Design the shin and foot of a small pedalling figure. The crank pushes it round and it swings the thigh. Datum: knee pin axis; x towards the pedal.

- Knee pin 2.0 mm; pedal pin 2.0 mm at x = 35.5 mm. Both turn in this piece.
- Sideways space: 1.8 mm at the pedal, between a 4.2 mm boss and a 6.3 mm cap.
- Crank radius 8 mm. The hip lies 53.2 mm from the crank axis, 19 mm behind it and 49.7 mm above. The thigh is 44 mm long and the knee points forward.
- Below the left foot is a motor housing of 14.4 mm radius, its axis 32 mm straight under the crank.
- Must read as calf and shoe; one piece for both sides.
- Pedal force 0.94 N when stalled; 48 turns a minute for 500 hours, without oil.
- 10,000 a year.

With 1.8 mm between boss and cap, 1.5 mm sheet leaves room to run freely. Plywood is light, which matters with so little torque, and laser cutting makes the whole outline with both holes in one pass. Flat and plain, it serves either side.

Both holes are 2.3 mm. The 0.3 mm of play keeps the pins free if the wood swells and costs only a slight lag in the leg. Bearing pressure at stall is 0.94 / (2 × 1.5) = 0.3 MPa, so dry wood on a smooth pin is reasonable; 500 hours has to be tested.

The knee is 6 mm across, with 1.85 mm of wood round its hole. The calf swells behind the shin and narrows to an ankle of about 5.6 mm.

The shoe reaches 13 mm forward but only about 4 mm below the pedal. The toe dips as the pedal passes the bottom, and this shallow sole keeps it above the motor housing.

The model, in OpenSCAD:

```openscad
// Lower leg.

$fn = 96;

LIMB_PLY = 1.5;  // thickness of the plywood sheet
RUN_PLAY = 0.3;  // a pin that turns in a laser-cut hole
SHIN_L = 35.5;
KNEE_R = 3;
SHIN_FRONT = [[0, 2.5], [10, 2.9], [16, 3], [24, 2.4], [29.5, 1.8], [32.5, 1.9], [34.2, 3.4], [35.5, 7.2], [36.8, 12.4]];
TOE = [[37.7, 13.2], [38.6, 12.4]];
HEEL = [[39.8, -3.4], [39.3, -4.6], [38, -4.8]];
CALF = [HEEL[2], [34.5, -3.9], [30.5, -3.8], [26, -4.7], [19, -5.6], [13.5, -4.9], [8.5, -3.2], [5, -2.6], [0, -2.6]];
SMALL_PIN_D = 2;

CURVE_STEPS = 20;  // facets per spline span and per arc
eps = 0.01;

// Slope at the first point, from the cubic through the first four
function end_slope(p) =
    let (
        h = [for (i = [0:2]) norm(p[i + 1] - p[i])],
        d = [for (i = [0:2]) (p[i + 1] - p[i]) / h[i]],
        e0 = (d[1] - d[0]) / (h[0] + h[1]),
        e1 = (d[2] - d[1]) / (h[1] + h[2]),
        f = (e1 - e0) / (h[0] + h[1] + h[2])
    )
    d[0] - h[0] * e0 + h[0] * (h[0] + h[1]) * f;

// Tridiagonal solve for the slopes that keep the curvature continuous
function eliminate(h, d, first, i) =
    i == 0 ? [[0, first]] :
    let (
        rows = eliminate(h, d, first, i - 1),
        prev = rows[i - 1],
        a = 1 / h[i - 1],
        b = 1 / h[i],
        den = 2 * (a + b) - a * prev[0]
    )
    concat(rows, [[b / den, (3 * (a * d[i - 1] + b * d[i]) - a * prev[1]) / den]]);

function substitute(rows, last, i = 0) =
    i == len(rows) ? [last] :
    let (rest = substitute(rows, last, i + 1))
    concat([rows[i][1] - rows[i][0] * rest[0]], rest);

// Cubic spline through all points, spaced by chord length
function spline(p) =
    let (
        n = len(p) - 1,
        h = [for (i = [0:n - 1]) norm(p[i + 1] - p[i])],
        d = [for (i = [0:n - 1]) (p[i + 1] - p[i]) / h[i]],
        last = -end_slope([for (i = [0:3]) p[n - i]]),
        m = substitute(eliminate(h, d, end_slope(p), n - 1), last)
    )
    concat(
        [for (i = [0:n - 1], j = [0:CURVE_STEPS - 1])
            let (u = j / CURVE_STEPS, v = 1 - u)
            p[i] * (1 + 2 * u) * v * v + m[i] * h[i] * u * v * v
                + p[i + 1] * u * u * (3 - 2 * u) - m[i + 1] * h[i] * u * u * v],
        [p[n]]
    );

// Points between the ends of a clockwise arc from p through q to r
function arc(p, q, r) =
    let (
        b = q - p,
        c = r - p,
        centre = p + [c[1] * (b * b) - b[1] * (c * c), b[0] * (c * c) - c[0] * (b * b)] / (2 * cross(b, c)),
        s = p - centre,
        e = r - centre,
        start = atan2(s[1], s[0]),
        sweep = (start - atan2(e[1], e[0]) + 360) % 360
    )
    [for (i = [1:CURVE_STEPS - 1])
        let (t = start - sweep * i / CURVE_STEPS)
        centre + norm(s) * [cos(t), sin(t)]];

module outline() {
    polygon(concat(
        spline(SHIN_FRONT),
        arc(SHIN_FRONT[8], TOE[0], TOE[1]),
        [TOE[1], HEEL[0]],
        arc(HEEL[0], HEEL[1], HEEL[2]),
        spline(CALF)
    ));
    circle(KNEE_R);
}

difference() {
    linear_extrude(LIMB_PLY) outline();
    for (x = [0, SHIN_L])
        translate([x, 0, -eps])
            cylinder(d = SMALL_PIN_D + RUN_PLAY, h = LIMB_PLY + 2 * eps);
}
```
